We need the first intermediate gear of a small three-stage gearbox. It takes the drive from the motor and passes it on, slowing it 4:1 on each side.

Heights are from the motor's mounting face. The gear turns freely on a fixed steel pin of 2 mm, between a boss that ends at 2.8 and another that starts at 11.0. The motor's nylon pinion has 12 teeth, module 0.5, profile shift +0.3, and spans 2.5 to 6.5; its axis is 15 mm away. On the other side, also at 15 mm, the next wheel has 48 teeth, module 0.5, shift −0.3, and spans 7.0 to 10.5. A boss of 4.3 mm diameter round that axis rises to 6.8.

In the worst drive it passes on 56 mN m at peak and 9 mN m in normal running, at up to 2,000 rpm. Some grease, no upkeep. 200,000 a year.

At 4:1 on 15 mm centres I need a 48-tooth wheel and a 12-tooth pinion, both of module 0.5, in one piece. The shifts mirror the mates: −0.3 on the wheel, +0.3 on the pinion, which thickens the small teeth at their roots.

The pinion decides the strength. At peak its teeth see 56/3 = 18.7 N over 3.5 mm of face: 18.7/(3.5 × 0.5 × 0.3) = 36 MPa. Normal running gives about 6 MPa. Acetal carries that, and it slides well on a steel pin without a bush.

The wheel is 24.7 mm across and passes the neighbouring boss by 0.5 mm. It spans 3 to 6; the pinion goes on to 10.8, so the piece has 0.4 mm of end play. The 2.1 mm bore has a lead-in for the pin. A ring 1.2 mm deep is taken out of the wheel's face to thin the web, so that it cools evenly and the teeth stay round.

The model, in build123d:

```python
"""First cluster."""

import math
from build123d import *

DRAFT = 0.7


def polar(radius, angle, centre=(0, 0)):
    return centre[0] + radius * math.cos(math.radians(angle)), centre[1] + radius * math.sin(math.radians(angle))


LEAD_IN = 0.3                                 # chamfer at the mouth of a seat
GEAR_SHIFT, GEAR_BACKLASH = 0.3, 0.2          # in modules
PINION = 12
WHEEL_TEETH = 48
FINE = 0.5
LAYER_A = (3, 6)
LAYER_B = (7, 10.5)
GEAR_PIN = 2
ADD = Mode.ADD
CUT = Mode.SUBTRACT


def discs(points, d):
    with BuildSketch(mode=Mode.PRIVATE) as s:
        with Locations(*points):
            Circle(d / 2)
    return s.sketch


def pad(sketch, z0, z1, draft=DRAFT, mode=ADD, on=Plane.XY):
    """Extrudes a sketch that has its full size at height z0 and narrows by the draft toward z1."""
    solids = []
    for face in sketch.faces():
        face = on.offset(z0) * face
        way = on.z_dir * (z1 - z0)
        if face.normal_at().dot(way) < 0:
            face = -face
        solids.append(Solid.extrude_taper(face, way, draft) if draft else Solid.extrude(face, way))
    add(solids, mode=mode)


def pocket(sketch, z0, z1, draft=DRAFT, on=Plane.XY):
    pad(sketch, z0, z1, draft, CUT, on)


def slab(sketch, z0, z1, mode=ADD, on=Plane.XY):
    """A straight extrusion, without draft."""
    pad(sketch, z0, z1, 0, mode, on)


def window(sketch, z0, z1, on=Plane.XY):
    pad(sketch, z0, z1, 0, CUT, on)


def holes(points, d, z0, z1, on=Plane.XY):
    window(discs(points, d), z0, z1, on)


def lead_ins(points, d, mouth, way, on=Plane.XY):
    """Chamfers holes that open at the height mouth and run in along way."""
    pocket(discs(points, d + 2 * LEAD_IN), mouth, mouth + way * LEAD_IN, 45, on)


def turned(profile, spans=None, mode=ADD, at=(0, 0)):
    """Revolves (radius, z) points about the upright through at: all round, or over spans of bearings. A third number rounds that corner."""
    solids = []
    for start, end in spans or [(0, 360)]:
        points = [(*polar(r, 180 - end, at), z) for r, z, *_ in profile]
        face = Face(Wire.make_polygon(points))
        for corner, (r, z, *rounded) in zip(points, profile):
            if rounded:
                face = face.fillet_2d(*rounded, [face.vertices().sort_by_distance(corner)[0]])
        solids.append(Solid.revolve(face, end - start, Axis((*at, 0), (0, 0, 1))))
    add(solids, mode=mode)


def gear(teeth, module):
    """Involute outline, 20 degrees, with a tooth on +x. Pinions are shifted out and wheels in by the same amount."""
    shift = GEAR_SHIFT if teeth == PINION else -GEAR_SHIFT
    pitch, pressure = module * teeth / 2, math.radians(20)
    base, tip, root = pitch * math.cos(pressure), pitch + module * (1 + shift), pitch - module * (1.25 - shift)
    roll = lambda a: math.tan(a) - a
    thick = module * (math.pi / 2 + 2 * shift * math.tan(pressure) - GEAR_BACKLASH / 2)
    half = lambda r: math.degrees(thick / 2 / pitch + roll(pressure) - roll(math.acos(min(base / r, 1))))
    start = max(base, root)
    flank, step, edges = [start, start + (tip - start) * 0.4, tip], 360 / teeth, []
    for k in range(teeth):
        rise, fall = ([polar(r, k * step + way * half(r)) for r in flank] for way in (-1, 1))
        foot, heel, onward = (polar(root, k * step + a) for a in (-half(start), half(start), step - half(start)))
        edges += [Edge.make_three_point_arc(*rise), Edge.make_line(rise[2], fall[2]), Edge.make_three_point_arc(*fall[::-1]), Edge.make_line(heel, onward)]
        if start > root:
            edges += [Edge.make_line(foot, rise[0]), Edge.make_line(fall[0], heel)]
    return Sketch([Face(Wire(edges))])


layer = LAYER_A
pinion_module = FINE
pinion_top = LAYER_B[1] + 0.3

with BuildPart() as p:
    slab(gear(WHEEL_TEETH, FINE), *layer)
    slab(gear(PINION, pinion_module), layer[1], pinion_top)
    turned([(4.8, layer[1]), (5, layer[1] - 1.2), (9.3, layer[1] - 1.2), (9.5, layer[1])], mode=CUT)  # web
    holes([(0, 0)], GEAR_PIN + 0.1, layer[0], pinion_top)
    lead_ins([(0, 0)], GEAR_PIN + 0.1, layer[0], 1)

result = p.part
```
